- Purpose: to keep a pull on a dock's mains cord away from the terminals inside.
- Cord: round, two-core, 5 mm across.
- Datum: the top of the ridge that the cord lies on, z = 0; x = 0 on the cord's axis. The ridge is 2 mm wide along the cord.
- Beside the cord stand two bosses, 6 mm across, at x = ±7 mm, with tops at z = 4 mm and holes for 2.9 mm screws.
- The cord's grommet begins 5 mm behind the line through the bosses.
- Load: a 60 N pull on the cord. With friction of 0.3 on both sides of the cord, that takes a squeeze of 60 / (2 × 0.3) = 100 N.
- Indoors, dry, near mains parts; 60,000 a year.

The bosses already set the squeeze: a flat bar across their tops presses the 5 mm cord to 4 mm, however hard the screws are driven. So the part needs no shaped jaw and can't be fitted the wrong way up.

It is a bar with round ends, 21 × 7 × 3 mm, with two 3.2 mm holes 14 mm apart. Half its width is 3.5 mm, which leaves 1.5 to the grommet.

With 100 N from the cord at mid-span, the bending moment is 100 × 14 / 4 = 350 N mm. A section of 7 × 3 mm resists with 10.5 mm³, so the stress is 33 MPa. Injection-moulded PA6 bears that, is tough under a screw head and insulates. At 2 mm thick the stress would be 75 MPa, too much. Whether the cord holds at 60 N is to be tested.

CAD program (build123d, mm):

```python
"""Cord clamp, drawn where it sits in the dock: the cord's axis is at x = -20, the line through the bosses at y = 309, and the top of the ridge, the brief's z = 0, at z = 6."""

from math import atan2, degrees, hypot
from build123d import *

DRAFT = 0.6
CLEAR = 3.2
CLAMP_Y = 309
CLAMP_Z = (6, 10)
CLAMP_T = 3
CORD = (-20, 8)
CLAMP_SCREWS = [(CORD[0] + side * 7, CLAMP_Y) for side in (1, -1)]


def discs(d, *centres, bore=0):
    with BuildSketch() as sketch:
        with Locations(*(centres or [(0, 0)])):
            Circle(d / 2)
            if bore:
                Circle(bore / 2, mode=Mode.SUBTRACT)
    return sketch.sketch


def slot(a, b, width):
    with BuildSketch() as sketch:
        with Locations(((a[0] + b[0]) / 2, (a[1] + b[1]) / 2)):
            SlotCenterToCenter(hypot(b[0] - a[0], b[1] - a[1]), width, rotation=degrees(atan2(b[1] - a[1], b[0] - a[0])))
    return sketch.sketch


PLANES = {"x": (Plane.YZ, 1), "y": (Plane.XZ, -1), "z": (Plane.XY, 1)}  # sketches lie in (y, z), (x, z) and (x, y)


def prism(sketch, start, end, along="z", draft=DRAFT):
    """A sketch extruded from the level start, where it has its size, to the level end, narrowing by the draft."""
    plane, way = PLANES[along]
    plane, run = plane.offset(way * start), plane.z_dir * way * (end - start)
    solids = [Solid.extrude(plane * face, run) for face in sketch.faces()]
    if draft:
        solids = [s.draft([f for f in s.faces() if abs(f.normal_at().dot(plane.z_dir)) < 0.01], Plane(plane.origin, z_dir=run), draft) for s in solids]
    return Part(solids)


def plate(sketch, start, end, along="z"):
    add(prism(sketch, start, end, along, 0))


# it squeezes the 5 mm cord to 4 on the saddle, and takes the pull off the supply's terminals
with BuildPart() as clamp:
    plate(slot(*CLAMP_SCREWS, 7) - discs(CLEAR, *CLAMP_SCREWS), CLAMP_Z[1], CLAMP_Z[1] + CLAMP_T)

result = clamp.part
```
